Padding for the upper half of a trampoline's net pole, in case someone falls against it through the net. Measure along the pole from the joint between its halves.

- The pole is steel tube, 31 mm outside. It is straight for 731 mm, bends 35 degrees inward, over the trampoline, at 350 mm radius, then runs straight for another 269 mm before a tighter bend back.
- The padding starts at the joint, on top of the lower half's padding. It ends at a cap's rim, 30 mm beyond the last straight.
- It must slide on by hand round the bend, and be at least 25 mm thick.
- A cloth cover of 98.4 mm bore has to slide over it.
- On the outward side, 35 mm up, a screw's head, 9.1 mm across, stands 4 mm off the pole. It is driven with the padding in place.
- 300,000 a year, outdoors.

Extruded polyethylene foam tube is soft, sheds water and needs only to be cut to length and given one hole. It is made straight and takes the pole's bend when it is pushed on, so no shaped tool is needed.

The bore is 33 mm, 2 mm more than the pole, which lets it slide round the 350 mm bend. The outside is 94 mm. That leaves a wall of 30.5 mm, above the 25 mm asked, and 4.4 mm of play for the cover.

Along the centre line it is about 1,243 mm long, from the joint to the cap, so no steel shows between them. Over the last 30 mm the pole already starts to bend back, and the foam has to give a little.

A 12 mm hole through one wall, 35 mm from the lower end, clears the screw's head and lets a screwdriver reach it. The cover then hides the hole.

The part in OpenSCAD (millimetres):

```openscad
// Upper foam.

$fn = 96;

RING_R = 2109;  // radius and height of the trampoline's frame, to the middle of its square connectors
BOX_Z = 850;
BOX = 48;
BOX_UNDER = BOX_Z - BOX / 2;
UPPER_POLE_D = 31;
HEAD_HOLE_D = 12;
JOINT_SCREW_UP = 35;
HOOP_R = 1880;
HOOP_Z = 3170;
POLE_FOOT_Z = BOX_UNDER - 150;
LOWER_POLE_L = 1250;
JOINT_Z = POLE_FOOT_Z + LOWER_POLE_L;
LEAN = 35;
KNEE_R = 350;
NECK_R = 64;
NECK_L = 48;
FOAM_D = 94;  // the foam slides on the pole, and the cover on the foam with 4.4 of play
FOAM_PLAY = 2;
FOAM_PAST = 30;
UPPER_FOAM_WALL = (FOAM_D - UPPER_POLE_D - FOAM_PLAY) / 2;
CAP_WALL = 2.5;
BARB_W = 4;
SLOT_W = 11;
eps = 0.01;

// How far a bend carries a centre line sideways.
function rise(angle, radius) = radius * (1 - cos(angle));

// How far a bend carries a centre line forward.
function run(angle, radius) = radius * sin(angle);

POLE_END = sqrt(pow(SLOT_W / 2 + CAP_WALL, 2) - pow(BARB_W, 2) / 4);  // from the middle of the net's hoop down to the pole's upper end, inside the cap
SLANT = (RING_R - HOOP_R - rise(LEAN, KNEE_R + NECK_R)) / sin(LEAN);
KNEE_Z = HOOP_Z - POLE_END - NECK_L - run(LEAN, KNEE_R + NECK_R) - SLANT * cos(LEAN);

// A round bar along the centre line, longer by past at both ends.
module bent_bar(d, past = 0) {
    straight = KNEE_Z - JOINT_Z;

    translate([-past, 0, 0])
        rotate([0, 90, 0])
            cylinder(d = d, h = straight + past + eps);

    translate([straight, KNEE_R, 0])
        rotate([0, 0, -90])
            rotate_extrude(angle = LEAN, $fn = 360)
                translate([KNEE_R, 0])
                    circle(d = d, $fn = 96);

    translate([straight + run(LEAN, KNEE_R), rise(LEAN, KNEE_R), 0])
        rotate([0, 0, LEAN])
            translate([-eps, 0, 0])
                rotate([0, 90, 0])
                    cylinder(d = d, h = SLANT + FOAM_PAST + past + eps);
}

module foam() {
    difference() {
        bent_bar(FOAM_D);
        bent_bar(FOAM_D - 2 * UPPER_FOAM_WALL, past = 1);
    }
}

module head_hole() {
    translate([JOINT_SCREW_UP, 0, 0])
        rotate([90, 0, 0])
            cylinder(d = HEAD_HOLE_D, h = FOAM_D);
}

difference() {
    foam();
    head_hole();
}
```
